A folding table stands on two crossed pairs of legs; this is the outer leg of a pair. Take its upper pivot as the datum.

The pivot lies 17.5 mm below the underside of the top. An 8 mm sleeve nut passes through from the inner side, its head 17 mm across and 2 mm thick. The inner leg moves past only 2 mm away on that side. A second 8 mm sleeve joins the two legs 288 mm down, with its head on the other leg.

Folded, this leg lies along the underside; it then swings out to 90 degrees without touching the top. In use it stands at 61.5 degrees to the floor, with the pivot 574 mm up. A folded table may be 60 mm thick, 17 mm of it the top. One foot may have to take 140 N. We make 4,800 a year.

With the pivot 17.5 mm below the top, a bar 35 mm wide lies exactly against the underside when folded. I cut it from moulded 35 x 16 mm oak, straight-grained, and rout both ends.

A round head centred on the pivot would rub on the top through the whole swing. Its centre is therefore 1 mm further down the leg, and the head draws clear as the leg turns out.

The foot ends 647 mm from the pivot. Its corners have an 8 mm radius, so it stands on a curve at 61.5 degrees and not on a sharp edge.

Both holes are 8.2 mm for the 8 mm sleeves. At the pivot a 17.5 mm counterbore, 2 mm deep, sinks the nut's head flush so that the inner leg can pass. Bending is worst at the crossing hole: 140 N x 160 mm / 3,200 mm³ = 7 MPa, a small part of oak's strength.

CAD program (FreeCAD, mm):

```python
"""Outer leg. Origin at the pivot. The sleeve nut's head is sunk, to pass the inner leg."""

import math

import FreeCAD as App
import Part
from FreeCAD import Vector

LEG_W, LEG_T, LEG_ROUND, LEG_TOE = 35, 16, 3, 8
LEG_L = 647  # pivot to foot
CROSS = 288
HEAD_EASE = 1  # an outer leg's head is centred this far below its pivot, and swings clear of the top
SLEEVE_HOLE = 8.2
SLEEVE_BORE = 17.5
HEAD_T = 2
AXIS_H = LEG_W / 2


def leg_outline(head, foot):
    toe_x, toe_y = foot - LEG_TOE, AXIS_H - LEG_TOE
    d = LEG_TOE * math.sqrt(0.5)
    a, b = Vector(head, -AXIS_H, 0), Vector(toe_x, -AXIS_H, 0)
    c, e = Vector(foot, -toe_y, 0), Vector(foot, toe_y, 0)
    f, g = Vector(toe_x, AXIS_H, 0), Vector(head, AXIS_H, 0)
    curves = [
        Part.LineSegment(a, b),
        Part.Arc(b, Vector(toe_x + d, -toe_y - d, 0), c),
        Part.LineSegment(c, e),
        Part.Arc(e, Vector(toe_x + d, toe_y + d, 0), f),
        Part.LineSegment(f, g),
        Part.Arc(g, Vector(head - AXIS_H, 0, 0), a),
    ]
    return Part.Wire([curve.toShape() for curve in curves])


def leg_blank(head, foot):
    """Inner face up. There the round edge runs on round both ends."""
    blank = Part.Face(leg_outline(head, foot)).extrude(Vector(0, 0, LEG_T))
    top_edges = [edge for edge in blank.Edges if edge.BoundBox.ZMin > LEG_T / 2]
    blank = blank.makeFillet(LEG_ROUND, top_edges)
    bar = Part.makeBox(2 * (foot + 1), LEG_W, 2 * LEG_T, Vector(-foot - 1, -AXIS_H, 0))
    long_edges = [edge for edge in bar.Edges if edge.BoundBox.XLength > foot]
    bar = bar.makeFillet(LEG_ROUND, long_edges)
    return blank.common(bar).removeSplitter()


holes = [
    Part.makeCylinder(SLEEVE_HOLE / 2, LEG_T + 2, Vector(0, 0, -1)),
    Part.makeCylinder(SLEEVE_BORE / 2, HEAD_T + 1, Vector(0, 0, LEG_T - HEAD_T)),
    Part.makeCylinder(SLEEVE_HOLE / 2, LEG_T + 2, Vector(CROSS, 0, -1)),
]

result = leg_blank(HEAD_EASE, LEG_L)
for hole in holes:
    result = result.cut(hole)
Part.show(result)
```
